When a full cryopump warms up, the gas it releases must escape by itself below 30 kPa above atmosphere. Design the moving part of that relief valve. It lies horizontally and must also seal against 1e-8 mbar.

Measure from the seat's end face, outward positive. The seat is a cone in stainless steel, 11.6 mm wide at the face and narrowing at 30° to the axis to a 7 mm bore, 4 mm deep. Outside it the valve body has a 17 mm bore up to a web at 19 mm. The web is 8 mm thick, with a 4 mm guide hole on the axis and gas ports round it.

The spring is 7.5 mm outside and 6.5 mm inside. It pushes from the web with 1.9 N when 16 mm long. Lift is to be limited to 3 mm. Gas rushes past at up to 80 °C and must not carry the seal away. 300 a year.

With 1.9 N from the spring, the seal must enclose at least 1.9 N / 0.03 MPa = 63 mm² to open in time. An 8 x 1.5 mm O-ring touches the cone at about 10.8 mm diameter. That is 91 mm², and the valve opens at 21 kPa.

The ring sits behind a 9.2 mm lip on the nose, so escaping gas cannot blow it off. Under vacuum, atmosphere and spring wedge it into the cone with 0.1 MPa x 91 mm² + 1.9 N = 11 N. A plate 14.5 mm across then lands on the seat's face and limits the squeeze.

The plate is 3 mm thick, which leaves the spring its 16 mm. Gas passes round it through a 1.25 mm gap, wider in area than the 7 mm inlet.

A 6 mm shank centres the spring and meets the web after 3 mm of lift. The 3.9 mm stem runs through the guide hole. All of it is round, so it is turned from 304 bar.

The part in build123d (millimetres):

```python
"""Poppet."""

from build123d import *

SLIP = 0.1
EDGE = 0.5
RELIEF_RING = 8
RELIEF_SEAT = 30
RELIEF_WEB = 49
POPPET_D, POPPET_T, POPPET_SHANK, POPPET_STEM, POPPET_L, POPPET_LIFT = 14.5, 3, 6, 4, 28, 3
POPPET_LIP, POPPET_GROOVE, POPPET_NOSE = 9.2, 1.6, 2.6
CENTRE = [(0, 0)]


def boss(d, z0, z1, at=CENTRE, mode=Mode.ADD):
    with Locations(*[(x, y, (z0 + z1) / 2) for x, y in at]):
        Cylinder(d / 2, abs(z1 - z0), mode=mode)


def rim(d, z):
    return [e for e in edges().filter_by(GeomType.CIRCLE) if abs(2 * e.radius - d) < 0.01 and (e.arc_center - Vector(0, 0, z)).length < 0.01]


def bevel(d, z, size=EDGE):
    chamfer(rim(d, z), size)


with BuildPart() as part:
    boss(POPPET_D, 0, POPPET_T)
    boss(RELIEF_RING, -POPPET_GROOVE, 0)
    boss(POPPET_LIP, -POPPET_NOSE, -POPPET_GROOVE)
    bevel(POPPET_LIP, -POPPET_NOSE, 0.8)
    boss(POPPET_SHANK, POPPET_T, RELIEF_WEB - RELIEF_SEAT - POPPET_LIFT)
    boss(POPPET_STEM - SLIP, POPPET_T, POPPET_L)

result = part.part
```
